The arm of a small model-aircraft servo turns the output's motion into the pull of a pushrod made of 1 mm wire, hooked at a choice of radii from 5 to 12 mm. From the arm's lowest face, the servo's 20-tooth spline (3.9 mm over the teeth, 3.5 at the roots) rises to 2.5 mm, the shoulder of the 4.2 mm journal under it lies 0.2 mm below, the case roof lies 1.2 mm below, and nothing, including the 1.6 x 4 mm retaining screw with its 2.8 mm wide, 1 mm high head, may stand above 6.1. A stalled servo gives 0.09 N m; users fit the arm by thumb, outdoors and in damp air, and 100,000 are needed a year.

Nylon takes the knocks an arm gets and moulds the fine spline directly. A 6.5 mm hub leaves 1.3 mm of wall round the spline, whose socket is 0.02 mm tight in room air, so the arm sits there without play and still goes on by thumb. Nylon swells about 0.7% from the dry mould to room air, 0.027 mm over the spline and more than the whole press, so the mould is cut smaller by that much, and the arms are conditioned in warm water before they are gauged. In lasting damp they take up some 3% more water and the socket grows by another 0.03 mm. The press is then gone, and the arm can rock by about 0.05 mm at the outermost hole, less than the 0.1 mm that the wire has in its hole.

Five 1.1 mm holes run from 4.4 to 12.4 mm radius. A stall at the outermost gives 0.09 / 0.0124 = 7.3 N. At the innermost hole that bends a 1 mm plate, 5.3 mm wide, with 58 N mm: about 12 MPa even without the ribs, against 45 for damp nylon.

The plate lies at the top, and two 0.7 mm edge ribs stiffen it against twisting and up-and-down bending. They taper from 3.4 mm deep at the hub to 1.2 mm at the tip, following the load, and open downward, so the mould needs no slide. The screw head sits in a 0.7 mm well, over 0.8 mm of nylon that it clamps to the spline's end.

The model, in FreeCAD:

```python
"""Horn. Single arm with two tapering edge ribs; z = 0 is the hub's underside."""

import FreeCAD as App
import Part
from FreeCAD import Vector
from math import atan2, cos, pi, radians, sin, sqrt, tan

EDGE_R = 0.3
DRAFT = 0.5
BREAK = 0.15
JOURNAL_D = 4.2
SPLINE_D, SPLINE_ROOT_D, SPLINE_TEETH, SPLINE_PRESS, SPLINE_L = 3.9, 3.5, 20, 0.02, 2.5  # 20T sub-micro spline
HORN_H = 4
HUB_R = 3.25
HORN_REACH, TIP_W, TIP_R, TIP_T = 14.6, 3.5, 1.6, 1.2
ARM_T, ARM_RIB_T, ARM_ROOT_W, ARM_ROOT_T = 1, 0.7, 6.1, 4
HORN_HOLE_D, HORN_HOLES, HORN_HOLE_R, HORN_HOLE_PITCH = 1.1, 5, 4.4, 2
WELL_D, WELL_DEPTH, WELL_R = 4.3, 0.7, 0.3
HORN_CLEAR_D = 1.8


def serration(press, z):
    """The output spline, less its press."""
    tip, root, step = (SPLINE_D - press) / 2, (SPLINE_ROOT_D - press) / 2, 2 * pi / SPLINE_TEETH
    tooth = [(root, -0.38), (tip, -0.12), (tip, 0.12), (root, 0.38)]
    points = [Vector(r * cos((k + f) * step), r * sin((k + f) * step), z) for k in range(SPLINE_TEETH) for r, f in tooth]
    return Part.Face(Part.makePolygon(points + points[:1]))


def opposite(p):
    return Vector(-p.x, p.y, p.z)


def arc(a, b, c):
    return Part.Arc(a, b, c).toShape()


def line(a, b):
    return Part.LineSegment(a, b).toShape()


def flank(inset):
    """The arm's +x side: outward normal, direction to the tip, distance from the axis, centre of the tip radius."""
    root, tip, reach = ARM_ROOT_W / 2 - inset, TIP_W / 2 - inset, HORN_REACH - inset
    lean = atan2(root - tip, reach)
    dist, radius = root * cos(lean), TIP_R - inset
    y = radius - reach
    centre = Vector((dist - radius + y * sin(lean)) / cos(lean), y, 0)
    return Vector(cos(lean), -sin(lean), 0), Vector(-sin(lean), -cos(lean), 0), dist, centre


def arm_plan(inset, draft, run=0):
    """The horn's tapering arm, open at the hub; its sides start at run."""
    normal, along, dist, centre = flank(inset)
    radius = TIP_R - inset - draft
    a = normal * (dist - draft) + along * run
    b = centre + normal * radius
    c = centre + (normal + Vector(0, -1, 0)).normalize() * radius
    d = centre + Vector(0, -radius, 0)
    return [
        line(a, b),
        arc(b, c, d),
        line(d, opposite(d)),
        arc(opposite(d), opposite(c), opposite(b)),
        line(opposite(b), opposite(a)),
    ]


def horn_plan(draft, z):
    """Hub and arm, blended with the hub's radius."""
    normal, along, dist, _ = flank(0)
    run = sqrt((2 * HUB_R) ** 2 - (dist + HUB_R) ** 2)
    centre = normal * (dist + HUB_R) + along * run
    out = centre * (1 / (2 * HUB_R))
    a = out * (HUB_R - draft)
    b = centre - (out + normal).normalize() * (HUB_R + draft)
    c = centre - normal * (HUB_R + draft)
    edges = [arc(opposite(a), Vector(0, HUB_R - draft, 0), a), arc(a, b, c)]
    edges += arm_plan(0, draft, run)
    edges.append(arc(opposite(c), opposite(b), opposite(a)))
    return Part.Wire(edges).translated(Vector(0, 0, z))


def pocket_plan(draft, z):
    """The hollow between the ribs."""
    edges = arm_plan(ARM_RIB_T, draft)
    start = edges[0].Vertexes[0].Point
    edges.append(line(opposite(start), start))
    return Part.Wire(edges).translated(Vector(0, 0, z))


slope = tan(radians(DRAFT))
horn = Part.makeLoft([horn_plan(HORN_H * slope, 0), horn_plan(0, HORN_H)], True, True)
horn = horn.makeFillet(EDGE_R, [e for e in horn.Edges if abs(e.CenterOfMass.z - HORN_H) < 1e-4])

# The ribs shallow toward the tip, and the arm is hollow between them
side = [(0, HORN_H - ARM_ROOT_T), (-HORN_REACH, HORN_H - TIP_T), (-HORN_REACH, -ARM_T), (0, -ARM_T)]
points = [Vector(-ARM_ROOT_W, y, z) for y, z in side]
relief = Part.Face(Part.makePolygon(points + points[:1])).extrude(Vector(2 * ARM_ROOT_W, 0, 0))
pocket_h = HORN_H - ARM_T
pocket = Part.makeLoft([pocket_plan(0, 0), pocket_plan(pocket_h * slope, pocket_h)], True, True)
relief = relief.fuse(pocket)
relief = relief.cut(Part.makeCylinder(HUB_R, HORN_H + ARM_T, Vector(0, 0, -ARM_T)))
horn = horn.cut(relief)

for k in range(HORN_HOLES):
    horn = horn.cut(Part.makeCylinder(HORN_HOLE_D / 2, HORN_H, Vector(0, -HORN_HOLE_R - k * HORN_HOLE_PITCH, 0)))
horn = horn.cut(Part.makeCylinder(WELL_D / 2, WELL_DEPTH, Vector(0, 0, HORN_H - WELL_DEPTH)))
horn = horn.cut(Part.makeCylinder(HORN_CLEAR_D / 2, HORN_H))
well_edges = [e for e in horn.Edges if isinstance(e.Curve, Part.Circle) and abs(e.Curve.Radius - WELL_D / 2) < 1e-4]
horn = horn.makeFillet(WELL_R, well_edges)

# Spline socket with its lead-in
horn = horn.cut(serration(SPLINE_PRESS, 0).extrude(Vector(0, 0, SPLINE_L)))
horn = horn.cut(Part.makeCone(JOURNAL_D / 2, SPLINE_ROOT_D / 2 - BREAK, (JOURNAL_D - SPLINE_ROOT_D) / 2 + BREAK))

result = horn
Part.show(result)
```
